A hen house has a ridged roof of two equal slopes at 10.5°, and each slope needs one sheet: 10,000 a year. It must let in daylight, shed rain and stand -20 to 45 °C.

Measure up the slope from the eave line, and sideways from the middle.

- Eave strip: a slot 1.8 mm high, from 5 to 14 mm.
- Ridge bar: a slot 1.8 mm high, from 427.6 to 446.1 mm.
- Side rails: ledges from 357.5 to 376 mm on both sides, with 6.4 mm clear height under their flanges.
- A support bar, 22 mm wide, is bonded beneath at 212 mm and needs a flat there.

Someone may rest a hand on the roof with 100 N. The sheet is bonded in all these places.

Daylight and knocks in frost point to polycarbonate, here smoked and 1.2 mm thick, which enters the 1.8 mm slots with room for adhesive. The sheet is 751 mm wide and runs from 5.2 to 445.6 mm up the slope.

A flat sheet this thin would sag between the side rails, 715 mm apart. Five ribs therefore run from side to side. They are 5 mm high, so the total of 6.2 mm still passes under the rails' flanges. Flanks at 45° and 2 mm radii let the sheet thermoform and release.

The ribs start at 95 mm and repeat every 78 mm. That leaves 60 mm flats between the rounded feet, with one centred on the support at 212 mm, and both slotted edges stay flat.

Ribs across the slope hold back some rain: up to about 4 mm deep at a rib's foot, reaching about 27 mm uphill from its crest, before it spills over. I accept that for the stiffness. The hand load between supports is to be tested.

CAD program (FreeCAD, mm):

```python
"""House roof sheet."""

import FreeCAD as App
import Part
from FreeCAD import Vector
from math import cos, radians, tan

PEN_L, HOUSE_L = 780, 790  # lengths
MID = PEN_L + HOUSE_L / 2
PLAY = 0.2
WALL = 2.5
PITCH = 10.5
ROOF_T, RIB_H, RIB_TOP, RIB_R, RIB_PITCH = 1.2, 5, 6, 2, 78
EAVE_BACK = 5
HOUSE_EAVE, HOUSE_RIB = Vector(0, 727, 1063), 95
BOX_X = 357.5
BOX_W = 21
SLOPE_L = (MID - HOUSE_EAVE.y) / cos(radians(PITCH))
WING_ROOT = 10

width = 2 * (BOX_X + BOX_W - WALL) - 1
end = round(SLOPE_L - WING_ROOT, 1)
first_rib = HOUSE_RIB

ribs = range(first_rib, int(end - RIB_TOP / 2 - RIB_H), RIB_PITCH)


def skin(up):
    crest = RIB_TOP / 2 + up * tan(radians(22.5))  # flanks at 45 degrees
    rib = ((-crest - RIB_H, up), (-crest, up + RIB_H), (crest, up + RIB_H), (crest + RIB_H, up))
    return [(EAVE_BACK + PLAY, up), *[(y + u, v) for y in ribs for u, v in rib], (end, up)]


points = [Vector(-width / 2, y, z) for y, z in skin(0) + skin(ROOF_T)[::-1]]
profile = Part.Face(Part.makePolygon(points + points[:1]))
sheet = profile.extrude(Vector(width, 0, 0))

# the long edges of the ribs, without those at the two ends of the slope
bends = [
    e
    for e in sheet.Edges
    if abs(e.Length - width) < 1e-4 and EAVE_BACK + 1 < e.CenterOfMass.y < end - 1
]
sheet = sheet.makeFillet(RIB_R, bends)

result = sheet
Part.show(result)
```
